A 50 mm toothed belt must not wander off its pulley. Design the ring that stops it at one end; both ends use it, so we need 1,200 a year.

Take the pulley's end face as zero, measuring outward along the shaft. The pulley is 74.6 mm over its tips, and the belt's back runs at radius 39.3. At zero the shaft steps down from 44 to a 35 k6 journal. A ball bearing's inner ring sits on that journal and must stop 4 mm out; its face is 46.9 mm across. The outer ring, which stands still, starts at 63 mm diameter. The housing surrounds all this at radius 41, with a floor 3.5 mm out. Shaft and ring turn together at up to 1,250 rpm. The belt only leans lightly on the ring.

The ring also sets the bearing's distance, so I make it as a thin rim with a hub, turned in one piece from 6061-T6 and anodised.

The hub is 4 mm long and 45 mm across. It touches only the inner ring's 46.9 mm face. The bore is 35.05 mm, so it slips over the journal and is gripped between the shaft's shoulder and the bearing.

The rim is 80 mm across, 0.7 mm higher than the belt's back, and clears the housing by 1 mm all round. It ends 2.5 mm out, which leaves 1 mm to the housing floor and 1.5 mm to the standing outer ring.

The inner face is flat to the pulley's tips and then leans away by 0.8 mm at the edge, so an off-centre belt is led in instead of climbing a sharp corner. The hub is faced to length with the rim held in soft jaws.

The model, in build123d:

```python
"""Pulley flange. Sits on the bearing's journal, gripped between the shaft's shoulder and the inner ring. Its face toward the belt is z = 0."""

import math
from build123d import *

LEAD_IN = 0.5  # chamfer at the mouth of every fit
BELT_PITCH = 10
PULLEY_TEETH = 24
BELT_LAND = 0.9
LEAD = PULLEY_TEETH * BELT_PITCH  # travel in one turn
PITCH_R = LEAD / (2 * math.pi)
BEARING_D = 35
RIM_D, RIM_T, RIM_FLARE, RIM_PLAY = 80, 2.5, 0.8, 0.05  # a flange each side of a pulley guides both strands
HUB_D, HUB_L = 45, 4  # the flange's hub, on which the inner ring stops


def turned(*points):
    """The solid that an outline of (radius, z) sweeps about z."""
    with BuildPart() as solid:
        with BuildSketch(Plane.XZ):
            with BuildLine():
                Polyline(*points, close=True)
            make_face()
        revolve(axis=Axis.Z)
    return solid.part


def mouth(d, size=LEAD_IN):
    return turned((0, 0), (d / 2 + size, 0), (d / 2, -size), (0, -size))


PULLEY_R = PITCH_R - BELT_LAND
RIM_BORE = BEARING_D + RIM_PLAY

with BuildPart() as flange:
    with BuildSketch(Plane.XZ):
        Polygon((0, 0), (PULLEY_R, 0), (RIM_D / 2, RIM_FLARE), (RIM_D / 2, RIM_T), (HUB_D / 2, RIM_T), (HUB_D / 2, HUB_L), (0, HUB_L), align=None)
    revolve(axis=Axis.Z)
    Hole(RIM_BORE / 2)
    with Locations(Rot(180, 0, 0)):
        add(mouth(RIM_BORE), mode=Mode.SUBTRACT)

result = flange.part
```
